A patient-lifting gantry has a horizontal crown tube, and a rear post must join its back so that it can be taken off again but has no play in use. Measured backwards from the crown tube's axis, the post's level end is a 48.3 mm tube that starts at 28 mm, its axis at the same height as the crown's, with M8 threads in its top at 44 and 72 mm. The crown's back carries a welded half shell of 55 mm outside diameter, its axis 0.35 mm in front of the crown's. The joint takes 165 N m of vertical bending at proof load and millions of lighter steps, indoors. Twenty are needed a year.

The joint must open for transport yet sit tight, so I make a closed socket, welded to the half shell, into which two screws draw the post. S355 tube of 55 × 3 has a 49 mm bore, which lets the 48.3 mm post in with 0.7 mm to spare. The socket's axis lies 0.35 mm below the post's, so the post's top bears on the bore when the screws pull it up.

The tube is sawn, then notched to 55 mm with a hole saw to fit the half shell. The notch's thin tips are cut square 8 mm from the crown's axis. Two 9 mm holes go through the top wall only. The socket ends at 92 mm, so 64 mm of post is held and the wall runs on 20 mm behind the rear screw's centre. Bending gives 165,000 / 6,044 = 27 MPa in the full section; the weld governs. The bore is masked when the rest is powder-coated, to keep its clearance.

The model, in CadQuery:

```python
"""Stay cradle. A closed socket on the back of the crown, welded all round, for the rear post's end.

The origin is on the socket's axis, 0.35 mm straight below the crown's axis; y points backwards and z up.
"""

import cadquery as cq

CLEAR = {3: 3.4, 4: 4.5, 5: 5.5, 6: 6.6, 8: 9}  # clearance holes, ISO 273 medium
TUBE_D = 48.3
COPE_START = 8
CRADLE_D, CRADLE_WALL, CRADLE_END = 55, 3, 92
CRADLE_RISE = CRADLE_D / 2 - CRADLE_WALL - TUBE_D / 2
STAY_BOLTS = (44, 72)

socket = (
    cq.Workplane("XZ", origin=(0, COPE_START, 0))
    .circle(CRADLE_D / 2)
    .circle(CRADLE_D / 2 - CRADLE_WALL)
    .extrude(-(CRADLE_END - COPE_START))
)
cope = (
    cq.Workplane("YZ", origin=(0, -CRADLE_RISE, CRADLE_RISE))
    .circle(CRADLE_D / 2)
    .extrude(CRADLE_D, both=True)
)
bolt_holes = (
    cq.Workplane("XY")
    .pushPoints([(0, y) for y in STAY_BOLTS])
    .circle(CLEAR[8] / 2)
    .extrude(CRADLE_D)
)

result = socket.cut(cope).cut(bolt_holes)
```
